Pad a rigid gauntlet against the forearm, and keep five cords off the back of the wrist. Measure from the wrist axis. The gauntlet's bridge has its underside 21 mm above, from 110 to 134 mm behind. Shoulders of 15 mm radius lead down to two arms, 18 mm high and centred on the axis, which end 2 mm behind it. Their inner faces stand 28.2 mm from the middle at the axis and spread 3° rearward. Strap slots, 3 mm high, run 20 to 48.5 and 59 to 112 mm behind. In each arm a hinge link, with a 10 mm round foot 9 mm behind and a 3 mm web running forward, must come out inward. Skin lies 2 mm under the bridge and 3 to 4 mm inside the arms. The cords cross within 15.5 mm of the middle and press with 10 N about 20 mm behind. Sweat, daily wear; 150 a year.

Padding and cord guard can be one piece, since both follow the same shoulders. It is laser-cut from 2 mm polyurethane sheet, 70 Shore A, and laid inside the gauntlet. Two millimetres is all the room under the bridge.

The sheet follows the arms and bridge and repeats the strap slots. A band 16 mm wide, centred 28.5 mm behind the axis, spans from arm to arm where the cords touch down. It runs into the arms with 2.5 mm radii. Its twelve 4 mm holes lie on the shoulders and start 15.6 mm from the middle, so the strip under the cords stays whole.

A window with 0.5 mm of room round each hinge link lets a worn one out past the liner. Bridge, arms and band would form a closed ring. It needs no cut for bending: bridge and band lie in one plane, so the ring is cut flat like a frame and folds down over both shoulders. The 0.6 mm butt seam through one arm, between the strap slots, and the 4 mm deep relief at the same place in the other arm serve nothing, and can be left out.

The part in CadQuery (millimetres):

```python
"""Liner. One soft sheet lines the gauntlet and spans the wrist under the cords."""

import math
import cadquery as cq

GAUNTLET_REAR = -134.5
BRIDGE_FRONT = -110
LINER = 2
BRIDGE_Z = 21  # underside of the plate
ARM_Y = 28.2  # inside of the plate, at the wrist axis
ARM_TAPER = 3
ARM_HALF = 9
SHOULDER_R = 15
HEEL_R = 24.5
THROAT_R = 13
SLOT_W, SLOT_R = 3, 1.2
STRAP_SLOT = (-112, -59)
FRONT_SLOT = (-48.5, -20)
BOSS_X = -9
BOSS_R = 9.2
NOSE_ANGLE, NOSE_R = 50, 4  # the palm's rim would meet the arms' ends only when the wrist is bent this far
WRIST_GAP = 4
RIM_X = WRIST_GAP / 2
BLOCK_W = 42
BLOCK_TOP = 31.5
BLOCK_STEP = 0.2
BAND_X = -28.5
BAND_W = 16
BAND_HOLE_D = 4
BAND_HOLE_PITCH = 7
BAND_HOLE_TURNS = (28, 53, 78)  # up the shoulder
BAND_ROOT_R = 2.5
SEAM_X, SEAM_W = -54, 0.6
SEAMS = {1: -ARM_HALF - 1, -1: 5}  # side, and down to where: one arm has a butt seam and the other a relief, though the ring would bend without them
LINK_WINDOW = 0.5  # room round a wrist link, which goes in and comes out past the liner
WRIST_WEB = 3
WRIST_FOOT_D, WRIST_REACH = 10, 8.5


def tan(degrees):
    return math.tan(math.radians(degrees))


def rod(start, end, d, past=0):
    """A round tool from start to end, running past both."""
    way = (end - start).normalized()
    return cq.Solid.makeCylinder(d / 2, (end - start).Length + 2 * past, start - way * past, way)


def arm_y(x):
    """The inside of the gauntlet's plate, at x."""
    return ARM_Y - x * tan(ARM_TAPER)


def side_outline():
    """The plate seen from the side, with the band: the bridge, its heel, and an arm with two strap slots."""
    rear, front = GAUNTLET_REAR + BLOCK_STEP, BRIDGE_FRONT - BLOCK_STEP
    band_rear, band_front = BAND_X - BAND_W / 2, BAND_X + BAND_W / 2
    side = (
        cq.Workplane("XZ")
        .polyline([
            (rear, -ARM_HALF), (BOSS_X, -ARM_HALF), (BOSS_X, ARM_HALF),
            (band_front, ARM_HALF), (band_front, ARM_HALF + BRIDGE_Z), (band_rear, ARM_HALF + BRIDGE_Z), (band_rear, ARM_HALF),
            (front, ARM_HALF), (front, BLOCK_TOP), (rear, BLOCK_TOP),
        ])
        .close()
        .extrude(-BLOCK_W)
    )
    side = side.edges(cq.selectors.NearestToPointSelector((rear, BLOCK_W / 2, -ARM_HALF))).fillet(HEEL_R)
    side = side.edges(cq.selectors.NearestToPointSelector((front, BLOCK_W / 2, ARM_HALF))).fillet(THROAT_R)
    side = (
        side.edges("|Y")
        .edges(cq.selectors.BoxSelector((band_rear - 1, 0, ARM_HALF - 1), (band_front + 1, BLOCK_W, ARM_HALF + 1)))
        .fillet(BAND_ROOT_R)
    )
    for x0, x1 in (STRAP_SLOT, FRONT_SLOT):
        slot = cq.Workplane("XZ").center((x0 + x1) / 2, 0).rect(x1 - x0, SLOT_W).extrude(-BLOCK_W).edges("|Y").fillet(SLOT_R)
        side = side.cut(slot)
    return side


def nose():
    """The room that the palm's rim leaves to an arm's end as it swings: a flat, and a flank above and below it."""
    flat, reach = RIM_X / tan(NOSE_ANGLE / 2), 4 * BOSS_R
    flank = [(-RIM_X, flat), (-RIM_X - reach, flat + reach / tan(NOSE_ANGLE))]
    return (
        cq.Workplane("XZ")
        .polyline(flank + [(x, -z) for x, z in flank[::-1]])
        .close()
        .extrude(-BLOCK_W)
        .edges("|Y and >X")
        .fillet(NOSE_R)
    )


def arm_end(r):
    """The round end of an arm, with its nose toward the palm."""
    return (
        cq.Workplane("XZ")
        .moveTo(BOSS_X, -r)
        .threePointArc((BOSS_X + r, 0), (BOSS_X, r))
        .close()
        .extrude(-BLOCK_W)
        .intersect(nose())
    )


def liner_outline():
    """The plate's outline with the band, and a window for the wrist link."""
    foot = cq.Workplane("XZ").center(BOSS_X, 0).circle(WRIST_FOOT_D / 2 + LINK_WINDOW).extrude(-BLOCK_W)
    web = (
        cq.Workplane("XZ")
        .center((BOSS_X + WRIST_REACH) / 2, 0)
        .rect(WRIST_REACH - BOSS_X, WRIST_WEB + 2 * LINK_WINDOW)
        .extrude(-BLOCK_W)
    )
    return side_outline().union(arm_end(ARM_HALF)).cut(foot).cut(web)


def liner_faces():
    """The +Y half of the liner's outer face: flat on top, round over the shoulder, and down the arm."""
    sheet = (
        cq.Workplane("XY")
        .box(2 * ARM_HALF - GAUNTLET_REAR, BLOCK_W, 2 * BRIDGE_Z, centered=False)
        .translate((GAUNTLET_REAR - ARM_HALF, -BLOCK_W, -BRIDGE_Z))
        .edges(">Y and >Z")
        .fillet(SHOULDER_R)
        .faces(">Y or >Z or %CYLINDER")
        .rotate((0, 0, 0), (0, 0, 1), -ARM_TAPER)
        .translate((0, ARM_Y, 0))
    )
    outline = liner_outline().val()
    return [face for part in sheet.vals() for face in part.intersect(outline).Faces()]


def thicken_inward(face):
    """A piece of the outer face, made as thick as the liner."""
    outward = face.normalAt().dot(cq.Vector(0, 1, 1))
    return face.thicken(-math.copysign(LINER, outward))


def band_holes():
    """Each hole in the +Y half of the band: its middle on the outer face, and the way out."""
    outs = [cq.Vector(0, math.cos(math.radians(turn)), math.sin(math.radians(turn))) for turn in BAND_HOLE_TURNS]
    return [
        (cq.Vector(x, arm_y(x) - SHOULDER_R, BRIDGE_Z - SHOULDER_R) + out * SHOULDER_R, out)
        for x in (BAND_X - BAND_HOLE_PITCH / 2, BAND_X + BAND_HOLE_PITCH / 2)
        for out in outs
    ]


pieces = [thicken_inward(face) for face in liner_faces()]
liner = cq.Workplane(obj=pieces[0].fuse(*pieces[1:]).clean())
for middle, out in band_holes():
    liner = liner.cut(cq.Workplane(obj=rod(middle, middle - out * LINER, BAND_HOLE_D, past=1)))
liner = liner.mirror("XZ", union=True)
for side, z in SEAMS.items():
    seam = cq.Workplane("XY").box(SEAM_W, BRIDGE_Z, BRIDGE_Z, centered=(True, True, False))
    liner = liner.cut(seam.translate((SEAM_X, side * arm_y(SEAM_X), z)))

result = liner
```
